Eleven steel plates that split the arc in a 600 V DC breaker need to be held apart and insulated from each other at both sides, and this part does that for one side. It sits in a housing pocket 22.6 mm high, 8.7 mm wide and 1.2 mm deep between the plates' shoulders and the wall; the plates' tabs, each 4.5 mm wide, 1 mm thick and 1 mm long, stand in the middle of the pocket's width, the first centred 1.3 mm from its lower end and the rest following every 2 mm. The stack is pushed together by hand and must hold until the housing closes round it, then withstand the heat of a 10 kA arc burning between the plates, and 1.2 million of these are used a year.

An insulator beside an arc must not melt and let the plates touch. Vulcanised fibre doesn't melt, and where the arc heats it, it gives off gas that helps to cool the arc. It comes as sheet, so the part is a flat outline with eleven through slots, cut by a die.

- **Slots:** 4.5 x 0.94 mm for tabs 1 mm thick. The 0.06 mm of squeeze holds the stack together while it is handled, and the fibre is soft enough to give.
- **Strips between slots:** 1.06 mm wide, which keeps the plates at their 2 mm pitch.
- **Outline:** 22.4 x 8.5 mm, with 0.1 mm to spare at each edge of the pocket.
- **Thickness:** 1 mm, so the tabs end flush with the outer face. The housing wall is then 0.2 mm away and the cheek can't work off its tabs.

The slots are symmetrical about both centre lines, so the piece fits either side and either way up.

The part in build123d (millimetres):

```python
"""Chute cheek. Y counts from the breaker's underside: the pocket's lower end is at Y = 8.2. Z = 0 is the face on the plates' shoulders."""

from contextlib import contextmanager
from math import cos, radians, sin
from build123d import *

def turned(point, angle, origin=(0, 0)):
    """A corner turned about zero and then moved to origin."""
    x, y, *radius = point
    c, s = cos(radians(angle)), sin(radians(angle))
    return (origin[0] + x * c - y * s, origin[1] + x * s + y * c, *radius)


CHUTE_L = 8.5
FIBRE_Y = (8.3, 30.7)
FIBRE_T = 1
SPLITTERS = 11
SPLITTER_PITCH = 2
SPLITTER_Y = 9.5
TAB = 4.5
TAB_SLOT = 0.94
SPLITTER_LEVELS = [SPLITTER_Y + k * SPLITTER_PITCH for k in range(SPLITTERS)]


@contextmanager
def prism(start, end, draft=0, mode=Mode.ADD):
    """Extrudes what is sketched inside the block from Z = start to Z = end, narrowing by draft."""
    with BuildSketch(mode=Mode.PRIVATE) as sketch:
        yield
    root = Plane((0, 0, start), z_dir=(0, 0, end - start))
    solids = extrude(Pos(Z=start) * sketch.sketch, abs(end - start), dir=root.z_dir, mode=Mode.PRIVATE).solids()
    if draft:
        solids = [solid.draft(solid.faces().filter_by(Plane.XY, reverse=True), root, draft) for solid in solids]
    add(solids, mode=mode)


def outline(corners, angle=0, origin=(0, 0)):
    corners = [turned(corner, angle, origin) for corner in corners]
    with BuildSketch(mode=Mode.PRIVATE) as shape:
        Polygon([corner[:2] for corner in corners], align=None)
        for x, y, radius in (corner for corner in corners if len(corner) == 3):
            fillet(shape.vertices().sort_by_distance((x, y, 0))[0], radius)
    face = shape.face()
    add(face if face.normal_at().Z > 0 else -face)


def block(x0, y0, x1, y1, angle=0):
    outline([(x0, y0), (x1, y0), (x1, y1), (x0, y1)], angle)


with BuildPart() as cheek:
    with prism(0, FIBRE_T):
        block(-CHUTE_L / 2, FIBRE_Y[0], CHUTE_L / 2, FIBRE_Y[1])
        with Locations([(0, y) for y in SPLITTER_LEVELS]):
            Rectangle(TAB, TAB_SLOT, mode=Mode.SUBTRACT)

result = cheek.part
```
